Two leaning tube frames carry a crossbar with cameras and antennas on an unmanned vehicle. On either side, short ties join them; this is the highest of the three.

Measured from the middle between the two legs at this height:

- The legs are 20 mm round steel tube, with their axes 157.4 mm apart. Each leans 8.3° toward the other going up.
- The crossbar's axis is 125 mm higher, and the next tie 156 mm lower.
- Worst load: 236 N fore and aft at the crossbar on this side, shared by the two legs. There is no diagonal brace.
- Outdoors, painted with the arch.

Fifty are needed a year.

Without a diagonal, the tie works in bending. Each leg takes 118 N, and bends over half of the 125 mm above and half of the 156 below, so the tie's end sees 118·140.5 = 16.6 N m. A 16 x 2 mm S355 tube has 275 mm³, which gives 60 MPa.

Being thinner than the 20 mm legs, it can be welded all round on them. Both ends are notched to the leg's radius and tilted 8.3°, in opposite senses, so that the wall's inner edge sits on the leg all round. At the tips the outer edge stands up to 1.1 mm off the leg, which the weld fills. The tube is 143 mm long, and its tips reach to about 7 mm from the legs' axes.

Sawing and notching stock tube needs no tooling of its own.

The model, in CadQuery:

```python
"""Top rung. x points up the legs; the middle between them is at z = 71.5."""

import math
import cadquery as cq


def sin(degrees):
    return math.sin(math.radians(degrees))


def cos(degrees):
    return math.cos(math.radians(degrees))


def tan(degrees):
    return math.tan(math.radians(degrees))


SIDES = (1, -1)
TUBE_D = 20
RUNG_D = 16
RUNG_WALL = 2
ARCH_Y = 740
ARCH_LOW = 1292
ARCH_X_LOW = 539
ARCH_X_TOP = 432
ARCH_LEAN = 8.5
BAR = (894, 100, 50)
BAR_Z = 1797
RUNG_Z = (1360, 1516, 1672)


def notched_tube(length, notches):
    """Along z from 0, with its ends notched to sit on 20 mm tube."""
    piece = cq.Workplane("XY").circle(RUNG_D / 2).circle(RUNG_D / 2 - RUNG_WALL).extrude(length)
    for cutter in notches:
        piece = piece.cut(cutter)
    return piece


NOTCH_SET = 7  # from a notched end to the axis of the tube that it sits on


def notch(z, lean=0):
    mouth = cq.Plane(
        origin=(-TUBE_D * cos(lean), 0, z - TUBE_D * sin(lean)),
        xDir=(0, 1, 0),
        normal=(cos(lean), 0, sin(lean)),
    )
    return cq.Workplane(mouth).circle(TUBE_D / 2).extrude(2 * TUBE_D)


HOOP_Y = BAR[1] / 2 + TUBE_D / 2 + (BAR_Z - ARCH_LOW) * tan(ARCH_LEAN)


def on_leg(side, end, z):
    """The axis of a leg at height z; end is -1 for the front hoop."""
    up = (z - ARCH_LOW) / (BAR_Z - ARCH_LOW)
    return cq.Vector(
        side * (ARCH_X_LOW + (ARCH_X_TOP - ARCH_X_LOW) * up),
        ARCH_Y + end * (HOOP_Y - (z - ARCH_LOW) * tan(ARCH_LEAN)),
        z,
    )


def rung(z):
    span = 2 * (on_leg(1, 1, z).y - ARCH_Y)
    leg = (on_leg(1, -1, BAR_Z) - on_leg(1, -1, ARCH_LOW)).normalized()
    lean = math.degrees(math.asin(leg.y))
    length = round(span - 2 * NOTCH_SET)
    return length, [notch((length + s * span) / 2, -s * lean) for s in SIDES]


result = notched_tube(*rung(RUNG_Z[2]))
```
